On the sliding carriage of a microplate stacker's arm, a bracket carries the moving end of the drag chain and a clip for the gripper's wires, with forces of about 5 N. The datum is the lower of two M3 threads in the carriage's left face, 8 mm apart vertically: the chain's end link seats 24 mm behind it, centred 33 mm left and 18.5 mm up, on two M3 screws 10 mm apart horizontally, and the clip's M4 screw is 77 mm left and 20.5 mm up. At the end of travel, whatever reaches more than 76 mm left enters a gap in the arm's end plate, which is open from 2 mm ahead of the datum to 50 mm behind it and from 6.5 mm below it upward. Toward the other end of travel, the chain's fixed run crosses above the threads, from 6 mm ahead of the datum to 2 mm behind it, with its underside 13.5 mm up; 500 a year.

Two fixing places on one plane and a foot at right angles make an L, which is laser-cut from 1.5 mm 5052-H32, bent once and tumbled. It has no coating.

The foot lies on the carriage's left face with two 3.4 mm holes. The wing runs left from it, 14 mm behind the datum, to 83 mm, so only its last 7 mm enter the end plate's gap. Its lower edge passes 2 mm above the gap's floor.

The chain seats further back than the wing. Two 4.2 mm holes take clinched standoffs of 10 mm, which bridge the difference and give the M3 threads that thin sheet can't. The clip has a 4.5 mm hole near the free end.

The wing is 31.5 mm high, and 17 mm over the 15 mm next to the carriage, as is the foot, which so passes 1 mm under the chain's fixed run. Even at 17 mm throughout, 5 N at the chain would move it by less than 0.5 mm, the foot's bending included. The free corners are rounded by 4 mm.

The model, in OpenSCAD:

```openscad
// Cable bracket. x counts to the right, y to the rear and z up.
// The brief's datum, the lower thread in the carriage's face, is at x = 33, y = 58, z = 178.5.

$fn = 96;

CLINCH_M3 = 4.2;
SHEET = 1.5;  // thickness
SLAB_X = [33, 63];
LINK_L = 20;
BRACKET_Y = 72;
TRAY_Z = [194, 200];
CLEARANCE_M3 = 3.4;
CLEARANCE_M4 = 4.5;

X_END = -50;         // free end of the long leg
Y_END = 52;          // free end of the short leg
Z = [174, 205.5];
NOTCH = [18, 191];   // the short leg and the bend are lower than the rest
CORNER_R = 4;
eps = 0.01;

// Area below and left of a rounded corner.
module corner(x0, y0, x1, y1, r) {
    hull() {
        polygon([[x0, y0], [x1, y0], [x0, y1]]);
        translate([x1 - r, y1 - r]) circle(r);
    }
}

// Sheet that is bent with an inner radius of one thickness.
module bent_profile() {
    difference() {
        corner(X_END, Y_END, SLAB_X[0], BRACKET_Y + SHEET, 2 * SHEET);
        corner(X_END - eps, Y_END - eps, SLAB_X[0] - SHEET, BRACKET_Y, SHEET);
    }
}

// Outline from the front, x and z.
module front_outline() {
    hull() {
        for (z = [Z[0] + CORNER_R, Z[1] - CORNER_R])
            translate([X_END + CORNER_R, z]) circle(CORNER_R);
        translate([0, Z[0]]) square([NOTCH[0], Z[1] - Z[0]]);
    }
    translate([0, Z[0]]) square([SLAB_X[0] + eps, NOTCH[1] - Z[0]]);
}

module hole_y(x, z, d) {
    translate([x, BRACKET_Y - eps, z])
        rotate([-90, 0, 0])
            cylinder(d = d, h = SHEET + 2 * eps);
}

module hole_x(y, z, d) {
    translate([SLAB_X[0] - SHEET - eps, y, z])
        rotate([0, 90, 0])
            cylinder(d = d, h = SHEET + 2 * eps);
}

difference() {
    intersection() {
        translate([0, 0, Z[0] - eps])
            linear_extrude(Z[1] - Z[0] + 2 * eps) bent_profile();
        translate([0, BRACKET_Y + SHEET + eps, 0])
            rotate([90, 0, 0])
                linear_extrude(BRACKET_Y + SHEET - Y_END + 2 * eps) front_outline();
    }

    // Cable bracket screws
    for (z = [178.5, 186.5]) hole_x(58, z, CLEARANCE_M3);

    // Carriage clip screw
    hole_y(-44, 199, CLEARANCE_M4);

    // Chain screws
    for (i = [-1, 1]) hole_y(i * LINK_L / 4, (TRAY_Z[0] + TRAY_Z[1]) / 2, CLINCH_M3);
}
```
